Design the wall that closes the back of a welding positioner's frame. Heights are from the floor, sideways positions from the centreline, left negative.

- It is welded between two side plates, 556 mm apart, and holds them square. The plates carry the working load.
- Their rear edge is vertical at 668 mm from the tilt axis, then runs forward at 45 degrees from about 584 high.
- A deck, underside at 777, is welded to its top.
- A control box 230 wide, 400 high and 156 deep must go in and out from behind. Installed, it stands from 330 to 730 high and from -224 to +6. Sockets stand out 15 mm under its floor, and left of -128 cable glands stand out 33 mm.
- A removable sheet cover closes the opening, on four M5 screws.
- Two leads enter at 220 high through cable glands: M25 at -213 and M20 at -155.
- The shop is dusty, with weld spatter.

The side plates' edge sets the shape: vertical up to 590 mm, then one fold of 45 degrees up to the deck. I use 5 mm S235, laser cut and folded. That thickness gives the cover's M5 screws one diameter of thread without weld nuts.

The hatch runs through the fold, because the box reaches to 730 mm, well above it. It is 458 mm wide, which leaves 49 mm of wall along each plate, and a 40 mm rim stays below the deck. The rim and the 110 mm band under the hatch tie the plates together, and the side strips join the two into a frame. In the middle of the sill a tongue 140 mm wide rises by 50 to carry the cover's upper two screws. Above the tongue the way out is still 420 mm high, measured level past the rim's inner edge. The box and its sockets take 415 mm, so it passes upright once it is lifted by 12 mm; its glands pass to the left of the tongue. The hatch corners have a 10 mm radius. The gland holes are 25.5 and 20.5 mm and lie below the hatch, so the leads stay put when the cover comes off.

The part in CadQuery (millimetres):

```python
"""Rear wall.

x = 0 is the centreline, and x points left, against the brief's sign. y = 0 is the lower edge, 165 above the floor.
z = 0 is the outer face, 664 from the tilt axis, and z points into the frame.
"""

from math import cos, radians, sin, tan
import cadquery as cq

AXIS_Z = 755  # the tilt axis's height above the floor
INNER = 278  # half the width between the side plates
NOSE_R = 25
TOP = AXIS_Z + NOSE_R
DECK_T = 6
DECK_Z = TOP - DECK_T / 2  # underside
BACK_Z0 = 165
BACK_FOLD_Z = 590
BACK_LEAN = 45
BACK_T, BACK_R = 5, 6
HATCH_W, HATCH_Z0, HATCH_RIM, HATCH_R = 458, 275, 40, 10
TONGUE_W, TONGUE_H = 140, 50  # the hatch's sill rises to take the cover's upper screws
COVER_SCREWS = [(-190, 258), (190, 258), (-50, 307), (50, 307)]
GLAND_Z, MAINS_Y, LEAD_Y = 220, -213, -155


def polar(radius, angle):
    return radius * cos(radians(angle)), radius * sin(radians(angle))


class Fold:
    """A sheet with one fold. first and second run to the fold's outer corner; a and b are the flat parts of the legs."""

    def __init__(self, first, second, angle, t, r):
        back = (r + t) * tan(radians(angle / 2))
        self.first, self.second = first, second
        self.a, self.b = first - back, second - back
        self.angle, self.t, self.r = angle, t, r
        self.upper = cq.Plane(
            origin=(0, first, 0),
            xDir=(1, 0, 0),
            normal=(0, -sin(radians(angle)), cos(radians(angle))),
        )


def fold_section(f):
    """The folded sheet's section: the first leg runs along y, and the second rises toward z."""
    def on_arc(radius, angle):
        return f.a + radius * sin(radians(angle)), f.r + f.t - radius * cos(radians(angle))

    run = polar(f.b, f.angle)
    inner_end = on_arc(f.r, f.angle)
    return (
        cq.Workplane("YZ")
        .moveTo(0, 0)
        .lineTo(f.a, 0)
        .threePointArc(on_arc(f.r + f.t, f.angle / 2), on_arc(f.r + f.t, f.angle))
        .line(*run)
        .lineTo(inner_end[0] + run[0], inner_end[1] + run[1])
        .lineTo(*inner_end)
        .threePointArc(on_arc(f.r, f.angle / 2), (f.a, f.t))
        .lineTo(0, f.t)
        .close()
    )


BACK = Fold(BACK_FOLD_Z - BACK_Z0, (DECK_Z - BACK_FOLD_Z) / cos(radians(BACK_LEAN)), BACK_LEAN, BACK_T, BACK_R)
BACK_GLANDS = [(MAINS_Y, 25.5), (LEAD_Y, 20.5)]


def hatch_outline(height):
    """From the sill upward."""
    w, tongue = HATCH_W / 2, TONGUE_W / 2
    points = [
        (-w, 0), (-tongue, 0), (-tongue, TONGUE_H), (tongue, TONGUE_H),
        (tongue, 0), (w, 0), (w, height), (-w, height), (-w, 0),
    ]
    return cq.Sketch().polygon(points).vertices().fillet(HATCH_R)


wall = fold_section(BACK).extrude(INNER, both=True)

# the hatch runs through the fold
lower_hatch = hatch_outline(BACK_FOLD_Z - HATCH_Z0 + 2 * HATCH_R).moved(cq.Location((0, HATCH_Z0 - BACK_Z0, 0)))
wall = wall.cut(cq.Workplane("XY").placeSketch(lower_hatch).extrude(2 * BACK_T))

upper_h = BACK.second - HATCH_RIM + 2 * HATCH_R
upper_hatch = (
    cq.Sketch()
    .rect(HATCH_W, upper_h)
    .vertices()
    .fillet(HATCH_R)
    .moved(cq.Location((0, upper_h / 2 - 2 * HATCH_R, 0)))
)
wall = wall.cut(cq.Workplane(BACK.upper).placeSketch(upper_hatch).extrude(2 * BACK_T))

wall = wall.cut(
    cq.Workplane("XY")
    .pushPoints([(-y, z - BACK_Z0) for y, z in COVER_SCREWS])
    .circle(5 / 2)  # M5
    .extrude(2 * BACK_T)
)
for y, d in BACK_GLANDS:
    wall = wall.cut(cq.Workplane("XY").center(-y, GLAND_Z - BACK_Z0).circle(d / 2).extrude(2 * BACK_T))

result = wall
```
